This pulley turns the nut that rotates a robot's tool.

Heights are from the nut's end face, upward.
- Nut: 36 mm across, six M3 threads on a 27 mm circle in its end face; a 16 mm shaft runs through it.
- Drive: a toothed belt with 3 mm GT pitch, 15 mm wide, from 1 mm below the face to 14 mm above. The driving pinion has 16 teeth, and the pulley must turn at a quarter of its speed.
- Two separate rings keep the belt on: 1 mm thick, bore 56.00 mm, aluminium, pressed on either end.
- Fixed screw heads end 4 mm below the face; another rotating part starts 20 mm above.
- Housing bore: 72 mm.
- Torque 5 N m at peak, up to 2,600°/s, reversing at every cycle, so inertia counts.
- 1,000 a year.

A quarter of the pinion's speed means 64 teeth, 60.35 mm over the tips. At 1,000 a year I don't cut teeth: a slug is sawn from toothed 6061 bar, then turned, drilled and anodised.

The teeth are 17 mm wide, 1 mm more than the belt on each side. They run from 2 mm below the nut's face to 15 mm above. A 1 mm step at each end, 56.09 mm across, takes the rings with 0.09 mm of interference. The whole pulley then ends 3 mm below the face, 1 mm clear of the fixed screw heads.

That 3 mm skirt has a 36 mm bore and centres the pulley on the nut. A 6 mm web lies on the nut's face, with six 3.4 mm holes. At 5 N m each screw takes 5 / 0.0135 / 6 = 62 N sideways.

Above the web, a 46 mm dish removes metal that would only add inertia and lets the screws in. An 18 mm hole clears the shaft.

CAD program (CadQuery, mm):

```python
"""Spline pulley; z = 0 is the lower edge of the teeth, 2 mm below the nut's end face."""

import math
import cadquery as cq


def polar(r, angle, about=(0, 0)):
    return (about[0] + r * math.cos(math.radians(angle)), about[1] + r * math.sin(math.radians(angle)))


def circle_of(d, count, start=0, about=(0, 0)):
    return [polar(d / 2, start + 360 * k / count, about) for k in range(count)]


def swung(points, angle, about):
    """Points of a sub-assembly that stands at about, turned by angle."""
    return [polar(y, angle + 90, polar(x, angle, about)) for x, y in points]


STROKE_UP = 44
OVERRUN = 6.5
LEAD_IN = 0.5
CLEAR = {3: 3.4, 4: 4.5, 5: 5.5, 6: 6.6, 8: 9}
QUILL_Z = 84.5
TOOL_L = 28
COLLAR_T = 8
NUT_HUB = 36
NUT_HUB_CIRCLE = 27
HUB_SCREWS = circle_of(NUT_HUB_CIRCLE, 6)
LOWER_COLLAR_Z = QUILL_Z + TOOL_L
SPLINE_END_Z = LOWER_COLLAR_Z + COLLAR_T + STROKE_UP + OVERRUN
SPLINE_HUB_Z = SPLINE_END_Z + 50
# the GT groove: pitch, cord, depth, root_r, flank_r, offset, tip_r; cord: how far the pitch line lies outside the tips
GT3 = (3, 0.381, 1.14, 0.85, 1.52, 0.61, 0.25)
SPLINE_WHEEL = (GT3, 64)  # form, teeth
LOW_Z = 219
LOW_W = 17
FLANGE_T = 1
SPLINE_FLANGE_BORE = 56
SPLINE_FLANGE_GRIP = 0.09
WEB_T = 6
WHEEL_BORE = 18
SPLINE_DISH = 46


def tip_d(wheel):
    """The cords' line lies outside the teeth."""
    (pitch, cord, *_), teeth = wheel
    return round(pitch * teeth / math.pi - 2 * cord, 2)


def tooth_arcs(wheel):
    """One groove and the land after it, as arcs through three points: tip radius, flank, root, flank, tip radius, land."""
    (_, _, depth, root_r, flank_r, offset, tip_r), teeth = wheel
    tip = tip_d(wheel) / 2
    root_centre = cq.Vector(tip - depth + root_r, 0)
    flank_centre = root_centre + cq.Vector(math.sqrt((flank_r - root_r) ** 2 - offset ** 2), -offset)
    a, b, c = tip - tip_r, flank_centre.Length, flank_r + tip_r
    mouth = math.degrees(math.atan2(flank_centre.y, flank_centre.x) + math.acos((a * a + b * b - c * c) / (2 * a * b)))
    tip_centre = cq.Vector(polar(a, mouth))

    def toward(centre, r, *points):
        return centre + sum(((p - centre).normalized() for p in points), cq.Vector()).normalized() * r

    low, high, land = toward(flank_centre, flank_r, root_centre), toward(flank_centre, flank_r, tip_centre), cq.Vector(polar(tip, mouth))
    side = [low, toward(flank_centre, flank_r, low, high), high, toward(tip_centre, tip_r, high, land), land]
    points = [*((p.x, -p.y) for p in side[::-1]), (tip - depth, 0), *((p.x, p.y) for p in side), polar(tip, 180 / teeth), polar(tip, 360 / teeth - mouth)]
    return [points[k:k + 3] for k in range(0, len(points) - 1, 2)]


def toothed(wheel, width):
    """A length of toothed pulley bar with the belt's own GT groove."""
    _, teeth = wheel
    arcs = [swung(arc, 360 * (k + 0.5) / teeth, (0, 0)) for k in range(teeth) for arc in tooth_arcs(wheel)]
    outline = cq.Workplane("XY").moveTo(*arcs[0][0])
    for _, middle, end in arcs:
        outline = outline.threePointArc(middle, end)
    return outline.close().extrude(width)


face = SPLINE_HUB_Z - LOW_Z
shoulders = (
    cq.Workplane("XY", origin=(0, 0, -FLANGE_T))
    .circle((SPLINE_FLANGE_BORE + SPLINE_FLANGE_GRIP) / 2)
    .extrude(LOW_W + 2 * FLANGE_T)
)

result = (
    toothed(SPLINE_WHEEL, LOW_W)
    .union(shoulders)
    # bore and dish
    .faces(">Z").workplane(origin=(0, 0, 0))
    .cboreHole(WHEEL_BORE, SPLINE_DISH, LOW_W + FLANGE_T - face - WEB_T)
    # seat for the nut's hub, with a lead-in chamfer
    .faces("<Z").workplane(origin=(0, 0, 0))
    .hole(NUT_HUB, face + FLANGE_T)
    .faces("<Z").edges(cq.selectors.RadiusNthSelector(0))
    .chamfer(LEAD_IN)
    # hub screws
    .faces(">Z").workplane(origin=(0, 0, 0))
    .pushPoints(HUB_SCREWS)
    .hole(CLEAR[3])
)
```
